The table of a desktop router slides fore and aft on a pair of round rods. This is one of them; 20,000 are needed a year.

- Each rod carries two ball bushings, 10 mm bore, 71 mm apart. The balls roll directly on the rod.
- It stands between two plates whose inner faces are 290 mm apart. Each plate has a socket 10.05 mm wide and 3 mm deep, with an M5 screw on the same axis that reaches 8 mm past the socket's floor.
- Worst load: 20 N of cutting force at a corner of the table, with 2 kg of work in its middle, puts about 65 N on one bushing, 204 mm from the front plate, and lifts the other by 24 N.
- Wood and circuit-board dust, no regular oiling.

Balls running on a soft rod would soon wear tracks in it, so this is hardened shaft steel, bought to diameter and cut to length.

The bushings set the 10 mm diameter. The length is 290 + 2 x 3 = 296 mm, so the rod seats on both socket floors. Each end is drilled 4.2 mm wide to 13 mm and tapped M5 for 10 mm, 2 mm more than the screw reaches. A 0.5 mm chamfer leads the rod into the sockets and past the bushings' balls.

Bending is the weak side. With the ends taken as free to turn, 65 N at 204 mm bends the rod 65 x 204² x 86² / (3 x 205,000 x 491 x 290) = 0.23 mm, slightly less with the other bushing's lift. The screwed ends reduce this, but heavy cuts near a table corner will still show it.

The model, in build123d:

```python
"""Y rod, drawn along Z with its middle at the origin. The front plate's inner face is at z = -145."""

from build123d import *

RAIL_LENGTH = 290
CORE_HOLE = 4.2
LEAD_IN = 0.5
ROD = 10
ROD_TAP_DEPTH = 10
ROD_DRILL_DEPTH = 13
ROD_SINK = 3
BARBS, BARB_WIDTH, BARB_DEPTH = (1.6, 3.2), 0.8, 0.3  # end grooves for untapped rods; this rod is tapped and has none
DOWN = (Align.CENTER, Align.CENTER, Align.MAX)
diameter = ROD
length = RAIL_LENGTH + 2 * ROD_SINK
tapped = True

with BuildPart() as rod:
    Cylinder(diameter / 2, length)
    chamfer(rod.edges().filter_by(GeomType.CIRCLE), LEAD_IN)
    if tapped:
        with Locations(Plane.XY.offset(length / 2), Plane.XY.rotated((0, 180, 0)).offset(length / 2)):
            Cylinder(2.5, ROD_TAP_DEPTH, align=DOWN, mode=Mode.SUBTRACT)
            Cylinder(CORE_HOLE / 2, ROD_DRILL_DEPTH, align=DOWN, mode=Mode.SUBTRACT)
    else:
        with BuildSketch(*[Plane.XY.offset(s * (length / 2 - z)) for s in (-1, 1) for z in BARBS]):
            Circle(diameter)
            Circle(diameter / 2 - BARB_DEPTH, mode=Mode.SUBTRACT)
        extrude(amount=BARB_WIDTH / 2, both=True, mode=Mode.SUBTRACT)

result = rod.part
```
